The operator of a stand-on dumper holds a handrail of 25 × 2 mm tube. Its two legs pass square through the top of a sheet-steel console, 2.5 mm thick, and end 35 mm below the sheet. The leg is welded in, but the sheet alone is too soft around it. Stiffen that place from below, one part at each leg.

The rail's grip lies 213 mm behind the legs. Someone losing his balance pulls on it square to the console with 500 N, shared by both legs, so each leg tries to rock fore and aft with 53 N·m. The underside is free for 80 mm before and behind the leg and for 15 mm on its outer side. Rain runs down the legs. Quantity: 1,200 a year.

Rocking 53 N·m into the sheet over the leg's own 25 mm means a push and pull of about 2.1 kN, which would dent it. Spread over 130 mm, that drops to some 0.4 kN. So the part is a long, upright rib under the sheet, fore and aft, touching the side of the leg.

It is 4 mm S235, laser-cut. The long edge is welded to the console and the middle to the leg. It is 34 mm deep at the leg, nearly as far as the leg reaches, so the weld between them is as long as it can be. Toward the ends it tapers to 6 mm, where little bending is left, so the sheet isn't loaded at a hard corner.

The flat rib needs only 4 mm beside the leg. The two lower corners are rounded to 6 mm for hands that work under the console. It is the same fore and aft, so one part fits both legs.

CAD program (CadQuery, mm):

```python
"""Handrail gusset."""

import cadquery as cq

STEP_T = 4

gusset = (
    cq.Workplane("XZ")
    .polyline([(-65, 0), (65, 0), (65, -6), (14, -34), (-14, -34), (-65, -6)])
    .close()
    .extrude(STEP_T / 2, both=True)
    .edges("|Y")
    .edges("<Z")
    .fillet(6)
)

result = gusset
```
